Front bumper of a round robot vacuum. It covers the front half, takes the knocks and moves back 4 mm to work two switches.

Measured from the robot's centre on the floor, nose toward -y, mm:
- Robot: 4 kg at 0.3 m/s, about 0.2 J per knock.
- Carrier strip below: its lip, R172.9 to R175.7, ends at z 23. Fixing points on R169.3 at ±15, ±45 and ±90 degrees from the nose, at z 15.8.
- Top cover's edge: R165, up to z 82.6. Rear skirt starts at y 38.
- Laser scanner: needs an opening from z 62 to 71, out to x ±161. Two struts will be welded across it.
- Obstacle sensor: face 71.2 x 21.2 with corners of R6.1, centred at z 39 on the nose, fixed to the chassis, front at y -166.6. Its lower edge is stepped: between the two optics, out to x ±17.1, it lies at z 28.4, and on either side at z 30.4.
- Wall sensor on the -x side: needs a window from y -8 to 0, z 38 to 54.
- Visible, scuffed by furniture.
- 60,000 a year.

Thousands of knocks on a thin ring with a long slot call for toughness, so I take PC-ABS rather than plain ABS, injection moulded.

The ring runs from z 23 to 81.5 and ends at y 33, which leaves 5 mm to the skirt for the 4 mm stroke. The obstacle sensor's face enters its opening when the bumper is pushed in, so the opening leaves 0.4 mm round it. The wall is 3.7 mm at the bottom and about 2.6 mm at the top, from 0.52 degrees of draft on both faces.

The slot leaves a band only 10.5 mm high above it. The ends of the ring and the two welded struts carry that band. The upper rim is rounded by 0.9 mm.

Six bosses run down to the strip and take small screws from below, so none shows. Slot and sensor window both face forward, so one slide forms them; a second, from the side, forms the wall sensor's window.

The part in CadQuery (millimetres):

```python
"""Bumper."""

from math import cos, radians, sin, tan
import cadquery as cq

FLANGE_TOP = 15.8
BUMPER_Z = 23
BUMPER_TOP = 81.5
BUMPER_END = 33
BUMPER_OUT = 174.8
BUMPER_IN = 171.1
SLOT_Z = 62
SLOT_TOP = 71
SLOT_X = 161
WINDOW_W = 72
WINDOW_H = 22
WINDOW_Z = 39
WINDOW_STEP = (17.5, 2)
WALL_SENSOR = (-160, -4)
SMALL_PILOT = 1.75
BUMPER_SCREWS = [(169.3 * sin(radians(a)), -169.3 * cos(radians(a))) for a in (-90, -45, -15, 15, 45, 90)]


def pegs(d, places, z0, z1, draft):
    """Rounds of diameter d at z0 that run to z1, narrowing by draft."""
    high = abs(z1 - z0)
    peg = cq.Solid.makeCone(
        d / 2, d / 2 - high * tan(radians(draft)), high, cq.Vector(0, 0, z0), cq.Vector(0, 0, z1 - z0)
    )
    return cq.Workplane("XY").pushPoints(places).eachpoint(lambda loc: peg.moved(loc), True)


def port(plane, origin, width, height, r, depth, draft):
    """A cutter drawn on its wide outer end; width, height and r are those of its narrow inner end."""
    grow = depth * tan(radians(draft))
    sketch = cq.Sketch().rect(width + 2 * grow, height + 2 * grow)
    if r:
        sketch = sketch.vertices().fillet(r + grow)
    return cq.Workplane(plane, origin=origin).placeSketch(sketch).extrude(depth, taper=draft)


def bumper_ring():
    """The drafted wall, open at the back, with its top rim rounded."""
    run = (BUMPER_TOP - BUMPER_Z) * tan(radians(0.52))
    back = (
        cq.Workplane("YZ")
        .polyline([(BUMPER_END, BUMPER_Z), (200, BUMPER_Z), (200, BUMPER_TOP), (BUMPER_END - run, BUMPER_TOP)])
        .close()
        .extrude(200, both=True)
    )
    return (
        cq.Workplane("YZ")
        .polyline([
            (BUMPER_IN, BUMPER_Z),
            (BUMPER_OUT, BUMPER_Z),
            (BUMPER_OUT - run, BUMPER_TOP),
            (BUMPER_IN + run, BUMPER_TOP),
        ])
        .close()
        .revolve(360, (0, 0), (0, 1))
        .cut(back)
        .faces(">Z")
        .edges()
        .fillet(0.9)
    )


slot = port("ZX", (0, -200, (SLOT_Z + SLOT_TOP) / 2), SLOT_TOP - SLOT_Z, 2 * SLOT_X, 1.5, 142, 0.1)

# The obstacle window, which steps down between the optics.
step_x, step_z = WINDOW_STEP
window = port(
    "ZX", (0, -200, WINDOW_Z + step_z / 2), WINDOW_H - step_z, WINDOW_W, 6.5, 36, 1
).union(
    port("ZX", (0, -200, WINDOW_Z - WINDOW_H / 4), WINDOW_H / 2, 2 * step_x, 0, 36, 1)
)
ledges = port("ZX", (0, -200, WINDOW_Z), WINDOW_H + 0.4, WINDOW_W + 0.4, 6.2, 36, 1).cut(
    cq.Workplane("XY", origin=(0, 0, BUMPER_Z)).circle(BUMPER_OUT - 1.7).extrude(BUMPER_TOP - BUMPER_Z)
)

# the wall sensor's window
sensor_window = port("YZ", (-200, WALL_SENSOR[1], 46), 8, 16, 2, 32, 1)

bumper = (
    bumper_ring()
    .union(pegs(5.6, BUMPER_SCREWS, BUMPER_Z, 26.5, 1))
    .union(pegs(5.6, BUMPER_SCREWS, BUMPER_Z, FLANGE_TOP, 1))
    .cut(pegs(SMALL_PILOT + 0.1, BUMPER_SCREWS, FLANGE_TOP - 1, FLANGE_TOP + 9.2, 0.52))
    .cut(slot)
    .cut(window)
    .cut(ledges)
    .cut(sensor_window)
)

result = bumper
```
